One key on top of a household robot starts and stops it. People press it with a finger, sometimes a wet one, often near the edge, and now and then with a foot.

Heights are above the floor; x and y run from the key's centre.

- Sits in an opening 33.6 x 30.6 mm, corner radius 3.3, whose surround lies at 87.1.
- Finishes level with the lid beside it, at 89.
- Works a switch below through a round plunger, 3.5 mm in diameter, that ends at 87.4 on the centre and carries the key.
- Travel 0.4 mm, at about 2 N.
- Two ribs, 2.6 x 16 mm at x ±16.3, end at 83.6 and may serve as stops.
- 200,000 a year.

A foot or a heel may land on this key, so it is moulded in polycarbonate, which is tough in thin walls. The shape is an open box, 33 x 30 mm, which leaves 0.3 mm to the surround on every side. The roof is 1.6 mm thick, so its inside meets the plunger's end exactly when the top lies level with the lid.

A 6 mm boss under the roof takes the plunger in a 3.6 mm bore, 2.4 mm deep, and is glued there. That guides the key without any hinge or clip.

The side walls reach down to 84.3, which is 0.7 mm above the ribs. A normal press uses 0.4 mm of that. A press on the edge tilts the key until its wall lands on a rib, so the plunger is not bent far. The top edge is rounded by 0.8 mm, and 1° of draft lets the box leave its mould.

The part in build123d (millimetres):

```python
"""Button."""

from math import radians, tan
from build123d import *

DRAFT, SEAT = 0.6, 9  # degrees; the deepest seat without draft
BOSS = 6
PILOT = 2.3
LID_TOP = 89
BUTTON_W = 33
BUTTON_L = 30
BUTTON_Z = 84.3
GLUE = 0.1


def disc(d, *spots):
    with BuildSketch() as sketch:
        with Locations(*(spots or [(0, 0)])):
            Circle(d / 2)
    return sketch.sketch


def tile(w, h, *spots, r=0):
    with BuildSketch() as sketch:
        with Locations(*(spots or [(0, 0)])):
            RectangleRounded(w, h, r) if r else Rectangle(w, h)
    return sketch.sketch


def prisms(sketch, start, end, draft=0, plane=Plane.XY, r=0):
    """The sketch drawn from start to end, narrowing toward end by its draft; r rounds the edges of that end."""
    root = Plane(plane.offset(start).origin, z_dir=plane.z_dir * (1 if end > start else -1))
    solids = [Solid.extrude(plane.offset(start) * face, plane.z_dir * (end - start)) for face in sketch.faces()]
    sides = lambda solid: [face for face in solid.faces() if abs(face.normal_at().dot(plane.z_dir)) < 0.5]
    solids = [solid.draft(sides(solid), root, draft) for solid in solids] if draft else solids
    return [solid.fillet(r, solid.faces().sort_by(Axis(root.origin, root.z_dir))[-1].edges()) for solid in solids] if r else solids


def pad(sketch, start, end, draft=0, plane=Plane.XY, r=0):
    add(prisms(sketch, start, end, draft, plane, r))


def pocket(sketch, start, end, draft=0, plane=Plane.XY, r=0):
    add(prisms(sketch, start, end, draft, plane, r), mode=Mode.SUBTRACT)


def pads(*groups, mode=Mode.ADD):
    """Several groups of solids as one feature."""
    add([solid for group in groups for solid in group], mode=mode)


def pockets(*groups):
    pads(*groups, mode=Mode.SUBTRACT)


def boss_row(spots, root, top, d=BOSS, hole=PILOT, floor=None):
    """The outsides of like screw bosses, and their cores, down to floor or to their root."""
    floor = root if floor is None else floor
    outsides = prisms(disc(d + abs(top - root) * 2 * tan(radians(DRAFT)), *spots), root, top, DRAFT)
    return outsides, prisms(disc(hole, *spots), top, floor, DRAFT if abs(top - floor) > SEAT else 0)


def boss_table(*rows):
    pads(*[outsides for outsides, _ in rows])
    pockets(*[cores for _, cores in rows])


def bosses(spots, root, top, d=BOSS, hole=PILOT, floor=None):
    boss_table(boss_row(spots, root, top, d, hole, floor))


with BuildPart() as part:
    pad(tile(BUTTON_W, BUTTON_L, r=3), BUTTON_Z, LID_TOP, 1)
    fillet(part.edges().group_by(Axis.Z)[-1], 0.8)
    pocket(tile(BUTTON_W - 3, BUTTON_L - 3, r=1.5), BUTTON_Z, LID_TOP - 1.6, 1)
    bosses([(0, 0)], LID_TOP - 1.6, BUTTON_Z + 0.7, 6, 3.5 + GLUE)

result = part.part
```
